This piece turns a robot arm's line through a right angle, between one joint and the next. Datum: the crossing of a vertical and a horizontal axis.
- Lower neighbour: its face is 57 mm below the datum and 88 mm across, with a recess 70.02 mm wide and 2 mm deep. Ten M4 threads, 8 mm deep, lie on a 79 mm circle, with a 3.02 mm pin hole midway between two. Screw heads stand 2 mm proud inside the recess.
- Side neighbour: a servo 88 mm across on the horizontal axis, its face 6 mm from the datum, with the same recess, threads and pin hole. Electronics 66 mm across stick out of it through this piece.
- Wires come up the vertical axis and must reach the space behind the servo's face; their largest plug measures 11.5 mm corner to corner.
- A light cover will close the back with two M2.5 screws.
- Load: 204 N m at either face, in any direction.
- 200 a year; it is in plain view.

The two faces ask for a round foot and an upright ring. I turn a domed 6061-T6 bar, 90 mm across, and mill it from four sides; at 200 a year that needs no pattern.

The ring is 10 mm thick with a 68 mm bore, which passes the electronics. Its M4 heads are sunk 4.4 mm at the back, so M4 × 12 screws reach 6.4 mm into the servo. At 204 N m each carries about 4 × 204 / (10 × 0.079) = 1.0 kN.

A saddle of 88.6 mm clears the servo by 0.3 mm. The foot's screws lie under it: 8.5 mm of metal and a 4 mm head end 44.5 mm below the axis, 0.5 mm short of the servo. They must go in first.

The foot is hollowed 8 mm deep, so the wires can step sideways to a 16 mm hole behind the ring. Lined with a bush, it still passes the plug. Sloping cheeks, blended with a 22.5 mm radius, join ring and foot.

CAD program (build123d, mm):

```python
"""Shoulder knee."""

import math
from dataclasses import dataclass
from build123d import *

RATIO, EFFICIENCY = 100, 0.72  # of the gears
EDGE = 0.4  # lead-in chamfer
SEAT, PILOT = 0.02, 0.03  # a seat is H7 over, a pilot f7 under its size
PILOT_L = 1.5
RING_WALL = 1  # of a knee's pilots, through which a servo's board comes out
DOWEL_D = 3
DOWEL_IN = 4
PITCH = {2: 0.4, 2.5: 0.45, 3: 0.5, 4: 0.7, 5: 0.8, 6: 1, 8: 1.25}  # ISO 261
CLEAR = {2: 2.4, 2.5: 2.9, 3: 3.4, 4: 4.5, 5: 5.5, 6: 6.6, 8: 9}  # ISO 273
HEAD = {2: (3.8, 1.5), 2.5: (4.5, 2), 3: (5.5, 2.5), 4: (7, 3), 5: (8.5, 4), 6: (10, 5), 8: (13, 6)}  # ISO 4762: across, key
RUN_GAP, SEAM_GAP = 0.5, 0.2
SPIGOT_L, SHIELD_T = 6, 3
TUBE_COLLAR = 1
WAVE_L, LIP = 0.5, 1  # wave spring as fitted, and the lip that locates the rear bearing
POCKET_WALL = 2  # round the rear bearing, where the winding reaches into the bulkhead
HUB_NECK = 5
ENCODER_TOP = 8.5
ENCODER_T = 1.5
READ_HEAD = (4, 5, 2)
BOARD_T = 1.6
GROMMET_LIP = 0.7
PAIR_D = 0.8


@dataclass
class Bearing:
    """A thin-section ball bearing, sealed on both sides (2RS)."""

    name: str
    bore: float
    d: float
    w: float


B6705 = Bearing("6705", 25, 32, 4)
B6805 = Bearing("6805", 25, 37, 7)


@dataclass
class Core:
    """What lies round the axis of a servo."""

    name: str
    tube_bore: float
    front: Bearing  # floats on the wave spring
    rear: Bearing  # locates the rotor both ways
    steady: Bearing  # carries the cable tube at its encoder ring
    rotor_bore: float
    brake_hub: float
    rings: tuple  # bore and outside of the output's and of the motor's encoder ring

    def __post_init__(self):
        self.tube_d = self.tube_bore + 2
        self.shaft_bore = self.tube_d + 1
        self.cup_bore = self.shaft_bore - 0.2
        self.hub_pilot = self.tube_d + 5
        self.shaft_d = self.rear.bore
        self.brake_seat = self.shaft_d - 0.2
        self.end_d = self.shaft_d - 1  # both shaft ends
        self.flats = self.end_d + 0.1


LARGE_CORE = Core("large", 17, B6805, B6805, B6705, rotor_bore=28, brake_hub=28.6, rings=((25, 31.5), (34, 42)))


@dataclass
class Connector:
    """A keyed board header and its plug: their size together, and where along y the wires enter."""

    name: str
    what: str
    size: tuple
    wires: tuple = (0,)
    header: tuple = ()  # its height and wall, where the plug is a piece of its own
    angled: bool = False  # the wires leave toward +x
    pegs: bool = False  # a thick pin goes through the board under each wire


XT30 = Connector("Power", "XT30, 2 poles, 500 V 15 A, peak 30 A, 16 to 18 AWG", (5.2, 10.2, 18), (-2.5, 2.5), header=(10.7, 0.6), pegs=True)
DF13 = Connector("Signal", "DF13, 3 poles, 150 V 1 A, 26 to 30 AWG", (3.4, 5.4, 5.3), (-1.2, 0.6), header=(3.6, 0.5))
MR30 = Connector("Motor connector large", "MR30 header with its plug, 3 poles, 500 V 15 A, peak 30 A", (5.2, 12.2, 17), (-3.5, 0, 3.5), pegs=True)
SUR = Connector("Thermistor connector", "SUR header with its plug, 2 poles, 0.5 A", (2, 3.8, 3.9))
PICOBLADE = Connector("Brake connector", "PicoBlade header with its plug, 2 poles, 125 V 1 A", (3.2, 4.3, 5.7))


@dataclass
class Socket:
    """A connector at its place on a board."""

    kind: Connector
    x: float
    y: float = 0
    turn: float = 0

    def __post_init__(self):
        depth, _, height = self.kind.size
        self.place = Pos(self.x, self.y) * Rot(0, 0, self.turn)
        self.ends = [(self.place * (Pos(depth / 2, y, height / 2) if self.kind.angled else Pos(0, y, height))).position for y in self.kind.wires]


def brake_socket(r, angle):
    return Socket(PICOBLADE, r * math.cos(math.radians(angle)), r * math.sin(math.radians(angle)), angle)


@dataclass
class DriveBoard:
    name: str
    d: float
    notch: float  # from the axis to the notch for the motor's leads
    head_angles: tuple  # output and motor encoder
    bus_amps: float  # peak, for this axis and all beyond it
    ports: tuple  # two like sets of bus sockets, in parallel: 0 V, 48 V, signals
    motor: Socket
    thermistor: Socket
    brake: Socket

    def __post_init__(self):
        self.sockets = [self.motor, self.thermistor, self.brake, *self.ports[0], *self.ports[1]]
        self.leads = [*self.motor.ends, *self.thermistor.ends]
        self.brake_lead_r = self.d / 2 - PAIR_D


LARGE_BOARD = DriveBoard(
    "large", 66, 30.5, (195, 210), bus_amps=21,
    ports=([Socket(XT30, -2, 12.7, 90), Socket(DF13, -14, 11)], [Socket(XT30, -6, -20, 270), Socket(DF13, 4.5, -20.5, 90)]),
    motor=Socket(MR30, 20.5, 1.5), thermistor=Socket(SUR, 27, 7.5, 270), brake=brake_socket(26, 130))


@dataclass
class Servo:
    """One size of servo. Its z runs from the output face to the rear face."""

    d: float
    length: float
    core: Core
    board: DriveBoard
    bore: float  # the face at both ends: pilot, screw circle, screws
    circle: float
    screws: int
    screw: float
    flange_t: float
    gear: int  # strain wave set and output bearing
    gear_d: float
    stack_circle: float
    stack_screws: int
    seal: tuple  # bore, outside, width
    hub_circle: float
    hub_holes: int
    race_d: float
    race_w: float
    cup_d: float
    cup_l: float
    cup_room: float
    spline_w: float
    boss_t: float
    boss_circle: float
    boss_screws: int
    boss_screw: float
    oring: tuple  # bore, cord
    stator_d: float  # motor and its leads
    stator_bore: float
    stack_l: float
    winding: float
    phase_d: float
    lead_r: float
    lead_slot: tuple  # from the axis, length, width: it passes the motor's plug
    brake_d: float  # brake and standoffs
    brake_l: float
    post_circle: float
    post_screw: float
    post_flats: float
    screw_l: tuple  # stack, flexspline, output flange, brake, board
    motor_nm: tuple  # rated, peak, brake
    coil: tuple  # N m for each ampere of crest current; a phase's ohms and millihenries
    gear_nm: tuple  # the gear's limits: average torque, repeated peak
    grams: tuple  # stator, rotor, brake
    slots: int = 12
    magnets: int = 14
    pocket_l: float = 0  # how far the winding reaches into the bulkhead
    pad_angles: tuple = (0,)  # of the thermal pads under the board

    def __post_init__(self):
        c = self.core
        self.hub_d, self.cord_room = self.seal[0], 0.8 * self.oring[1]
        self.groove_d = self.oring[0] + 2 * self.oring[1]
        self.z_gear = self.flange_t + RUN_GAP
        self.z_collar = self.z_gear + PILOT_L + SEAM_GAP + TUBE_COLLAR
        self.z_race = self.z_gear + self.seal[2]
        self.z_cup = self.z_race + self.race_w + RUN_GAP
        self.z_shield = self.z_cup + self.cup_l
        self.z_spline = self.z_shield - self.spline_w
        self.z_seam = self.z_spline - SPIGOT_L
        self.z_motor = self.z_shield + SHIELD_T
        self.z_wave = self.z_shield + SHIELD_T / 2
        self.z_front = self.z_wave + WAVE_L
        self.z_stack = max(self.z_front + c.front.w, self.z_motor + self.winding) + RUN_GAP
        self.z_stack_end = self.z_stack + self.stack_l
        self.z_pocket = self.z_stack_end + self.winding + RUN_GAP
        self.z_bulkhead = self.z_pocket - self.pocket_l
        self.z_rear = self.z_bulkhead + LIP
        self.z_brake = self.z_rear + c.rear.w
        self.z_encoder = self.z_brake + self.brake_l
        self.z_neck = self.z_encoder - HUB_NECK
        self.z_top = self.z_encoder + ENCODER_TOP
        self.z_rings = self.z_top - ENCODER_T
        self.z_steady = self.z_rings - LIP - c.steady.w
        self.z_tail = self.z_steady - RUN_GAP
        self.z_board = self.z_top + RUN_GAP + READ_HEAD[2]
        self.z_plugs = self.z_board + BOARD_T
        self.post_l = self.z_board - self.z_encoder
        self.web_t = self.z_brake - self.z_pocket
        self.pocket_bore, self.winding_room = c.rear.d + 2 * POCKET_WALL, self.stator_d - 1
        self.boss_d = self.boss_circle + 2 * self.boss_screw + 0.5
        self.disc_d = self.post_circle - self.post_screw - 2
        self.lead_pitch = self.phase_d + 0.3
        self.torque = [min(round(motor * RATIO * EFFICIENCY), gear) for motor, gear in zip(self.motor_nm, self.gear_nm)]
        self.phase_amps = round(self.torque[1] / (RATIO * EFFICIENCY) / self.coil[0], 1)  # the board's current limit, which guards the gear


BIG = Servo(88, 120, LARGE_CORE, LARGE_BOARD, bore=70, circle=79, screws=10, screw=4, flange_t=8,
            gear=25, gear_d=85, stack_circle=75, stack_screws=16, seal=(55, 63, 5), hub_circle=47, hub_holes=16, race_d=58, race_w=10,
            cup_d=63.5, cup_l=34, cup_room=66, spline_w=10, boss_t=4, boss_circle=32, boss_screws=8, boss_screw=5, oring=(67, 1),
            stator_d=68, stator_bore=44, stack_l=22, winding=5, phase_d=1.8, lead_r=32, lead_slot=(28.5, 22, 10),
            brake_d=66, brake_l=17, post_circle=58, post_screw=3, post_flats=5, screw_l=(55, 12, 12, 20, 6),
            motor_nm=(1.5, 4.7, 2), coil=(0.13, 0.18, 0.35), gear_nm=(140, 204), grams=(300, 135, 275))
RING_FACE = 6  # from the foot's axis to the face that takes the servo
SADDLE_GAP = 0.3
HEAD_PLAY = 0.5  # of the ring's screw heads in their wells
WINDOW_INSET, WINDOW_CORNER = 0.5, 3.5
CAP_SCREW = 2.5


@dataclass
class Knee:
    """A ring on a round foot. The origin is where the axes cross; the foot lies toward -z, the ring's servo toward +x."""

    name: str
    d: float
    h: float  # from the ring's axis to the foot's face
    ring_t: float
    rim: float  # height of the foot under the cap
    ring: Servo
    foot: Servo
    room_d: float  # under the cap: it clears the ring's screw wells and leaves the cheeks a land
    ring_hole: float
    foot_grip: float
    foot_well: float
    foot_room: float
    way_d: float
    screw_l: tuple  # ring, foot
    window: bool = False  # in place of the cable way, over the sockets of a board under the foot

    def __post_init__(self):
        self.r = self.d / 2
        self.back = RING_FACE - self.ring_t
        self.saddle_d = self.ring.d + 2 * SADDLE_GAP
        self.ring_well = self.ring.screw + 0.4
        self.way_x = self.back - GROMMET_LIP - self.way_d / 2
        self.floor_t = self.h - self.foot_room - self.room_d / 2
        self.window_x, self.window_r = self.back - WINDOW_INSET, self.foot.bore / 2 - RING_WALL - WINDOW_INSET
        self.blend = self.r / 2
        self.title = "Window knee" if self.window else f"{self.name} knee"


SHOULDER = Knee("Shoulder", 90, 57, 10, 11, BIG, BIG, room_d=86.6, ring_hole=4.8, foot_grip=8.5, foot_well=8.8, foot_room=8, way_d=16, screw_l=(12, 16))


@dataclass
class Holes:
    """A pattern of like holes. face lies at their mouths and looks out of the metal; kind is drill, flat, ream or tap."""

    name: str
    kind: str
    d: float
    depth: float
    face: Plane
    spots: list
    blind: bool = False
    fine: float = 0

    @property
    def pitch(self):
        return self.fine or PITCH[self.d]

    @property
    def drill_d(self):
        return self.d - (self.pitch if self.kind == "tap" else 0.2 if self.kind == "ream" else 0)

    @property
    def drill_depth(self):
        return self.depth + self.blind * (3 * self.pitch if self.kind == "tap" else 0.8 if self.kind == "ream" else 0)


def front(z):
    return Plane((0, 0, z), x_dir=(-1, 0, 0), z_dir=(0, 0, -1))


def rear(z):
    return Plane.XY.offset(z)


def at_angles(circle, *angles):
    return [(circle / 2 * math.cos(math.radians(a)), circle / 2 * math.sin(math.radians(a))) for a in angles]


def around(circle, count, start=0):
    return at_angles(circle, *(start + 360 * k / count for k in range(count)))


def cut_holes(*patterns):
    for holes in patterns:
        with Locations(holes.face), Locations(*holes.spots):
            Cylinder(holes.d / 2, holes.depth, align=HANGING, mode=Mode.SUBTRACT)
            if holes.drill_depth > holes.depth:
                Cylinder(holes.drill_d / 2, holes.drill_depth, align=HANGING, mode=Mode.SUBTRACT)


STANDING = (Align.CENTER, Align.CENTER, Align.MIN)
HANGING = (Align.CENTER, Align.CENTER, Align.MAX)


def knee_section(k):
    pilot, room = k.foot.bore - PILOT, k.foot.bore - 2 * RING_WALL
    with BuildSketch(Plane.XZ) as section:
        with BuildLine():
            Polyline((0, k.r), (0, k.foot_room - k.h), (room / 2, k.foot_room - k.h), (room / 2, -k.h - PILOT_L), (pilot / 2, -k.h - PILOT_L),
                     (pilot / 2, -k.h), (k.r, -k.h), (k.r, 0))
            CenterArc((0, 0), k.r, 0, 90)
        make_face()
        chamfer([*section.vertices().group_by(Axis.Y)[0], section.vertices().sort_by_distance((k.r, -k.h, 0))[0]], EDGE)
    return section.sketch


def cheek_line(k, side):
    """Where a cheek leaves the ring and where it meets the foot's rim, as (x, z); side 1 is the servo's, -1 the cap's."""
    return ((RING_FACE, -0.35 * k.r), (k.r, -k.ring.d / 2 - 2)) if side > 0 else ((k.back, 0), (-k.r, k.rim - k.h))


def cheek_cut(k, side, lift=0):
    """Side view of what is cut away beside the ring."""
    (x0, z0), (x1, z1) = cheek_line(k, side)
    x2, z2 = x0 + 1.05 * (x1 - x0), z0 + 1.05 * (z1 - z0)
    with BuildSketch(Plane.XZ) as cut:
        with BuildLine():
            Polyline((x0, k.d), (x0, z0 + lift), (x2, z2 + lift), (x2, k.d), close=True)
        make_face()
        fillet(cut.vertices().sort_by_distance((x0, z0, 0))[0], k.blend)
    return cut.sketch


def ring_plane(x, side):
    return Plane((x, 0, 0), x_dir=(0, side, 0), z_dir=(side, 0, 0))


def cap_angles(k):
    return 180 / k.ring.screws, 180 - 180 / k.ring.screws


def cap_spots(k):
    return at_angles(k.ring.circle, *cap_angles(k))


def knee_holes(k):
    ring, foot, z_floor = around(k.ring.circle, k.ring.screws), around(k.foot.circle, k.foot.screws), k.foot_grip - k.h
    cable_way = Holes("cable way", "flat", k.way_d, k.floor_t + 1.3, front(k.foot_room - k.h), [(-k.way_x, 0)], blind=True)
    return [Holes("foot screws", "drill", CLEAR[k.foot.screw], k.foot_grip, front(-k.h), foot),
            Holes("foot dowel", "ream", DOWEL_D - SEAT, DOWEL_IN, front(-k.h), at_angles(k.foot.circle, 90), blind=True),
            *([] if k.window else [cable_way]),
            Holes("ring screws", "drill", k.ring_hole, k.ring_t - k.ring_well, ring_plane(RING_FACE, 1), ring, blind=True),
            Holes("ring dowel", "ream", DOWEL_D - SEAT, DOWEL_IN, ring_plane(RING_FACE, 1), at_angles(k.ring.circle, 90), blind=True),
            Holes("ring screw heads", "flat", HEAD[k.ring.screw][0] + HEAD_PLAY, k.ring_well, ring_plane(k.back, -1), ring, blind=True),
            Holes("cap screws", "tap", CAP_SCREW, k.ring_t, ring_plane(k.back, -1), cap_spots(k)),
            Holes("foot screw heads", "flat", k.foot_well, -z_floor, rear(0), foot, blind=True)]


k = SHOULDER

pilot, bore = k.ring.bore - PILOT, k.ring.bore - 2 * RING_WALL
with BuildPart() as knee:
    revolve(knee_section(k), Axis.Z)
    for side, x, hollow in ((1, RING_FACE, k.saddle_d), (-1, k.back, k.room_d)):
        extrude(cheek_cut(k, side), k.d, both=True, mode=Mode.SUBTRACT)
        with Locations(ring_plane(x, side)):  # saddle for the servo, and room under the cap
            Cylinder(hollow / 2, k.r, align=STANDING, rotation=(0, 0, 90), mode=Mode.SUBTRACT)
    with Locations(ring_plane(RING_FACE, 1)):
        Cylinder(pilot / 2, PILOT_L, align=STANDING)
        Cylinder(bore / 2, 2 * k.ring_t, mode=Mode.SUBTRACT)
    chamfer(knee.faces().filter_by(Axis.X).sort_by(Axis.X)[-1].outer_wire().edges(), EDGE)
    cut_holes(*knee_holes(k))
    if k.window:
        with BuildSketch(rear(-k.h)) as window:
            Circle(k.window_r)
            with Locations((k.window_x, 0)):
                Rectangle(k.d, k.d, align=(Align.MIN, Align.CENTER), mode=Mode.SUBTRACT)
            fillet(window.vertices().group_by(Axis.X)[-1], WINDOW_CORNER)
        extrude(amount=k.h, mode=Mode.SUBTRACT)

result = knee.part
```
